- Holds down the front of a drone's nose hatch, whose rear edge has two screws. The hatch lifts at the rear, then draws back and off.
- Datum: the seam plane between hatch and fuselage, which stands 159 mm above the floor at the nose tip and rises 8.5° toward the tail; heights are square to it. Depths are from the outer skin.
- Hatch: sheet 1.1 mm thick; its edge starts 0.6 mm above the seam.
- Fuselage lip to catch: lies 1.28 to 2.68 mm deep and reaches 7 mm above the seam.
- Skin on the centre line: 151 mm above the floor at 8 mm from the nose tip, 174 at 30, 200 at 70.
- Load: suction lifts the hatch's front by 14 N at 30 m/s.
- -20 to 45 °C; 100 a year.

Both faces must follow a doubly curved nose, and 100 small pieces don't pay for a mould, so I sinter it in PA12.

It is a foot with a blade. The foot is 22 mm wide, follows the hatch's inside with 0.1 mm for adhesive, and starts 9 mm above the seam, 2 mm clear of the lip. The blade is 18 mm wide and 1.6 mm thick. It reaches down to 2 mm above the seam, so it overlaps the lip by 5 mm. It runs 3.18 mm deep, which leaves 0.5 mm under the lip for the hatch to swing and draw out.

The skin slopes, so the load stands up to 12 mm from the foot. 14 N × 12 mm over 7.7 mm³ is 22 MPa, about half of what the nylon takes.

The model, in build123d:

```python
"""Nose tongue, drawn where it sits in the fuselage.

x runs from the nose tip to the tail, y toward the right, z up from the floor. The brief's seam plane is z = 0 in the hatch's own place.
"""

import math
from bisect import bisect
from functools import cache
from build123d import *

BOND, FILLED = 0.1, 0.18  # lines of toughened acrylic adhesive: in a seat, and against the free side of a formed skin
LENGTH = 1260
THRUST_Z = 221
HULL = [  # x, half width, belly, crown, height of the widest line, fullness above and below it
    (0, 0, 130, 130, 130, 2.1, 2.3),
    (8, 23, 112, 151, 130, 2.1, 2.4),
    (30, 45, 100, 174, 132, 2.2, 2.7),
    (70, 69, 91, 200, 137, 2.3, 3.1),
    (130, 87, 86, 220, 142, 2.4, 3.5),
    (200, 95, 84, 233, 146, 2.4, 3.5),
    (290, 98, 85, 243, 151, 2.4, 3.5),
    (400, 97, 87, 249, 155, 2.4, 3.5),
    (520, 95, 91, 250, 158, 2.4, 3.5),
    (620, 90, 97, 249, 161, 2.4, 3.5),
    (720, 79, 108, 247, 166, 2.4, 3.5),
    (830, 63, 126, 245, 176, 2.4, 3.4),
    (930, 48, 145, 244, 187, 2.4, 3.2),
    (1020, 37, 161, 244, 197, 2.4, 3.0),
    (1130, 29, 178, 245, 209, 2.3, 2.6),
    (1210, 26, 191, 246, 218, 2.1, 2.1),
    (LENGTH, 25, 196, 246, THRUST_Z, 2, 2),
]
SHELL = 1.1
DRAFT = 2.8  # crown and belly fall away from the seam of the two halves
CONE_X = 1000  # the tail cone is a piece of its own
RIM = 1.4
HATCHES = {  # seam plane at the rear edge (z leaves the fuselage), length, screws as (x, angle from the crown)
    "nose": (Pos(300, 0, 204) * Rot(0, -8.5, 0), 300, [(286, 27)]),
    "rear": (Pos(837, 0, 215) * Rot(0, -2, 0), 219, [(827, 24)]),
    "payload": (Pos(592, 0, 119) * Rot(0, -2, 0) * Rot(180, 0, 0), 234, [(369, 148), (582, 148)]),
}


def smooth(rows, at, warp=float):
    """The row at a station, on curves that pass through the given rows and never overshoot them."""
    stations = [warp(r[0]) for r in rows]
    k = min(max(bisect(stations, warp(at)) - 1, 0), len(rows) - 2)

    def rate(i):
        return [(b - a) / (stations[i + 1] - stations[i]) for a, b in zip(rows[i][1:], rows[i + 1][1:])]

    def slope(i):
        if i in (0, len(rows) - 1):
            return rate(max(i - 1, 0))
        return [2 * p * q / (p + q) if p * q > 0 else 0 for p, q in zip(rate(i - 1), rate(i))]

    h = stations[k + 1] - stations[k]
    t = (warp(at) - stations[k]) / h
    return [(1 + 2 * t) * (1 - t) ** 2 * a + t * (1 - t) ** 2 * h * p + t * t * (3 - 2 * t) * b + t * t * (t - 1) * h * q
            for a, b, p, q in zip(rows[k][1:], rows[k + 1][1:], slope(k), slope(k + 1))]


def steps(start, end, count):
    return [start + (end - start) * k / count for k in range(count + 1)]


def curve(points):
    return Edge.make_spline([Vector(p) for p in points], parameters=list(range(len(points))))


def closed(edge, *corners):
    """A curve closed by straight lines through the corners."""
    path = [edge @ 1, *corners, edge @ 0]
    return Wire([edge, *(Edge.make_line(a, b) for a, b in zip(path, path[1:]))])


def oval(angle, fullness):
    """A point of the unit section, across and up; fullness 2 is a circle, 5 nearly square."""
    across, up = math.sin(angle), math.cos(angle)
    radius = (abs(across) ** fullness + abs(up) ** fullness) ** (-1 / fullness)
    return radius * across, radius * up


@cache
def hull_row(x):
    return smooth(HULL, max(x, 1e-4), math.sqrt)


def hull_skin(x, angle):
    half, belly, crown, mid, above, below = hull_row(x)
    upper = math.cos(angle) > 0
    across, up = oval(angle, above if upper else below)
    fall = math.tan(math.radians(DRAFT)) * min(max((CONE_X + 150 - x) / 130, 0), 1) * half * abs(across)
    return Vector(x, half * across, mid + up * ((crown - mid if upper else mid - belly) - fall))


def hull_normal(x, angle):
    angle, step = min(max(angle, 0.003), math.pi - 0.003), min(0.2, x / 2)
    along = hull_skin(x + step, angle) - hull_skin(x - step, angle)
    return along.cross(hull_skin(x, angle + 0.002) - hull_skin(x, angle - 0.002)).normalized()


def hull_points(x, depth):
    """The right half of the section at x, from the crown to the belly, that far inside the skin."""
    points = []
    for angle in steps(0, math.pi, 24):
        source, normal = x, Vector()
        for _ in range(3 if depth else 0):
            normal = hull_normal(source, angle)
            source = max(x + depth * normal.X, 0.05)
        point = hull_skin(source, angle) - normal * depth
        points.append(Vector(x, point.Y if 0 < angle < 3.14 else 0, point.Z))
    return points


def hull_section(x, depth, half=False):
    """half: the right half only, which runs on a little past the seam."""
    right = hull_points(x, depth)
    if half:
        return closed(curve([right[0] * 2 - right[1], *right, right[-1] * 2 - right[-2]]))
    return Wire([curve(right), curve([Vector(p.X, -p.Y, p.Z) for p in reversed(right)])])


@cache
def hull(depth, start, end, half=False):
    """The fuselage's body between two stations, that far inside the skin; from 0 it closes round the nose."""
    if start > 0:
        stations = steps(start, end, max(round((end - start) / 20), 4))
    else:
        count = round(end / 20) + 6
        run = math.sqrt(end * (end + 140))
        stations = [math.hypot(70, s) - 70 for s in steps(4.5, run, count)]
        stations = [x + depth * (1 - x / end) for x in stations]
    return Solid.make_loft([hull_section(x, depth, half) for x in stations])


HERE = Location()


def bar(x, y, z, place=HERE):
    """A box between two values of each coordinate."""
    return Solid.make_box(x[1] - x[0], y[1] - y[0], z[1] - z[0]).moved(place * Pos(x[0], y[0], z[0]))


def hatch_hull(name, depth):
    place, length, _ = HATCHES[name]
    return hull(depth, max(place.position.X - length - 30, 0), place.position.X + 30)


def tongue(name, foot, blade, inner):
    """A foot that is bonded under the hatch's front, and a blade that hooks under the coaming at the depth inner."""
    with BuildPart() as hook:
        for outer, deep, room in ((SHELL + BOND, inner + 0.7, foot), (inner, inner + 1.6, blade)):
            add((hatch_hull(name, outer) & room).cut(hatch_hull(name, deep)))
    return hook.part


place = HATCHES["nose"][0]

result = tongue("nose", bar((-300, -220), (-11, 11), (9, 18), place), bar((-300, -220), (-9, 9), (2, 16), place), SHELL + FILLED + RIM + 0.5)
```
